Please design the sheet that covers our substation's roof. Each roof half is 3980 mm long and is closed by three equal sheets, edge to edge.

Across the roof, a sheet runs from 1 mm beside the ridge line to the eave's outer face at 2243 mm, falling 60 mm on the way. Rafters and the end gables carry it. The widest gap between two supports is 791 mm.

A ridge cap reaches 60 mm down the slope. It is held by 4.2 mm tapping screws, 35 mm from the ridge and 450 mm to each side of the sheet's middle. The cap is 1 mm thick; the screws are 13 mm long and have 2 mm sealing washers. One rafter stands 450 mm from the middle of the middle sheet. Near the ridge its upright web, 2 mm thick, ends 4.5 mm below the sheet.

Snow lies at 1.5 kPa, and the air runs from -45 to +40 °C. On so slight a fall, no joint between sheets may rely on an overlap to keep water out. We need 360 sheets a year.

A fall of 60 mm in 2243 mm is too flat for lapped joints, so the sheets butt and are welded into one skin. That asks for plain flat steel: S235, 2 mm thick, laser-cut to 2243 x 1327 mm.

Snow sets the thickness. A strip 1 mm wide over the widest gap sees 0.0015 x 791² / 8 = 117 N mm. Its section modulus is 2² / 6 = 0.67 mm³, so the stress is 176 MPa against a yield of 235 MPa. Sheet of 1.5 mm would see 313 MPa and stay bent. The 2 mm sheet still sags between the rafters under full snow, and some water can stand on it.

Two 3.3 mm pilot holes, 35 mm from the ridge, take the cap's tapping screws. They lie under the cap, which covers 60 mm. At the brief's 450 mm from the middle, one hole in the middle sheet lies right over a rafter's web. The screw reaches 13 - 2 - 1 - 2 = 8 mm below the sheet and only 4.5 mm is free, so it stops 3.5 mm short and neither holds nor seals the cap there. The holes therefore stand 430 mm from the middle, where the screw clears the web by 17 mm. The cap's designer is asked to move the cap's holes from 450 to 430 mm too, so that they meet these.

The sheet is powder coated after welding, so the seams are protected too.

The part in FreeCAD (millimetres):

```python
"""Roof sheet."""

import FreeCAD as App
import Part
from FreeCAD import Vector

MODULE_W, DEPTH, JOINT_GAP = 2200, 3900, 6
HALF_W = MODULE_W / 2
MODULE_X = HALF_W + JOINT_GAP / 2
SKIN = 2
OVERHANG = 40
RIDGE_GAP = 1
ROOF_W, ROOF_L = MODULE_X + HALF_W + OVERHANG, DEPTH + 2 * OVERHANG
ROOF_SHEET_L = ROOF_L / 3
CAP_SCREW_X = 35
CAP_SCREW_Y = 430  # clear of the rafter 450 from the middle; the cap's holes must match
PILOT_D = 3.3

sheet = Part.makeBox(ROOF_W + 0.8 - RIDGE_GAP, ROOF_SHEET_L, SKIN, Vector(RIDGE_GAP, -ROOF_SHEET_L / 2, 0))
holes = [Part.makeCylinder(PILOT_D / 2, SKIN + 2, Vector(CAP_SCREW_X, y, -1)) for y in (-CAP_SCREW_Y, CAP_SCREW_Y)]

result = sheet.cut(holes)
Part.show(result)
```
